This piston drives a rod in a 63 mm aluminium barrel, with air on either side in turn. It must not touch the barrel itself. Datum: its front face, toward the rod's outer end.

- Overall length 22.5 mm between the stops, which are flat cover faces from 35 to 61.9 mm across.
- A 2.5 mm air hole opens in each stop face, 22.8 mm from the axis, and must stay uncovered at the stop.
- Rod tail 13.97 mm; sleeves 30 mm across clamp the piston at 1.5 and 21 mm. An O-ring 14 × 1.5 seals the tail at the front sleeve.
- It carries a seal 63 × 53 × 4, a magnet ring 61 × 52 × 4 and a wear ring 60 inside, 62.8 outside, 6 wide.
- The rod's other bearing lies ahead of the piston.
- 3,117 N at 1.0 MPa.

Three rings and two sleeves must share 22.5 mm. I turn the piston from 6061-T6 bar, with bore, rim and grooves cut in one chucking so that they run true to each other.

The rim is 62.2 mm. The wear ring has 0.2 mm of play in the bore, so it touches first and the metal stays clear. Its groove goes nearest the back, centred at 17.8 mm, because distance from the front bearing steadies the rod. The seal sits at 4.75 mm and the magnet between them at 11.1 mm, with lands of at least 1.5 mm.

Each face is dished 1.5 mm deep and 50 mm across. The dish seats the sleeve, and its edge lies outside the air hole, so air can spread over the face when the piston has landed. The remaining ring, 50 to 61.2 mm, carries the full force at 3.2 MPa. A small groove at the front of the bore holds the O-ring at 19 % squeeze.

The part in build123d (millimetres):

```python
"""Piston."""

from build123d import *

BORE = 63
EDGE_BREAK = 0.5
CORD_GROOVE_W = 2
CORD_ROOM = 1.2  # 20 % squeeze
PISTON_D = 62.2
PISTON_W = 22.5
PISTON_BORE = 14
DISH_D = 50  # lets air over the face at the ends of the stroke, and leaves a solid ring to land on
DISH_DEPTH = 1.5
SEAL_ROOT_D, SEAL_W, SEAL_Z = 53, 4, 4.75
MAGNET_ROOT_D, MAGNET_W, MAGNET_Z = 52, 4, 11.1
WEAR_ROOT_D, WEAR_W, WEAR_Z = 60, 6, 17.8
PISTON_GROOVES = [(SEAL_ROOT_D, SEAL_W + 0.5, SEAL_Z), (MAGNET_ROOT_D, MAGNET_W + 0.2, MAGNET_Z), (WEAR_ROOT_D, WEAR_W + 0.2, WEAR_Z)]


def turned(outline, mode=Mode.ADD, plane=Plane.XZ):
    """Revolves an outline of (diameter, height) or (diameter, height, corner radius) about the plane's upright."""
    with BuildSketch(plane, mode=Mode.PRIVATE) as section:
        with BuildLine():
            Polyline([(d / 2, z) for d, z, *_ in outline], close=True)
        make_face()
        for d, z, radius in (corner for corner in outline if len(corner) == 3):
            fillet(section.vertices().sort_by_distance((d / 2, z))[0], radius)
    return revolve(section.sketch, Axis(plane.origin, plane.y_dir), mode=mode)


ring_d, ring_z, back = PISTON_BORE + 2 * CORD_ROOM, DISH_DEPTH + CORD_GROOVE_W, PISTON_W - DISH_DEPTH
rim, dish = PISTON_D - 2 * EDGE_BREAK, DISH_D - 2 * DISH_DEPTH
with BuildPart() as piston:
    turned([(PISTON_BORE, ring_z), (ring_d, ring_z), (ring_d, DISH_DEPTH + 0.3), (ring_d + 0.6, DISH_DEPTH), (dish, DISH_DEPTH), (DISH_D, 0),
            (rim, 0), (PISTON_D, EDGE_BREAK), (PISTON_D, PISTON_W - EDGE_BREAK), (rim, PISTON_W), (DISH_D, PISTON_W), (dish, back),
            (PISTON_BORE + 2 * EDGE_BREAK, back), (PISTON_BORE, back - EDGE_BREAK)])
    # Grooves for the seal, the magnet and the wear ring
    for root, width, z in PISTON_GROOVES:
        turned([(root, z - width / 2), (BORE, z - width / 2), (BORE, z + width / 2), (root, z + width / 2)], Mode.SUBTRACT)

result = piston.part
```
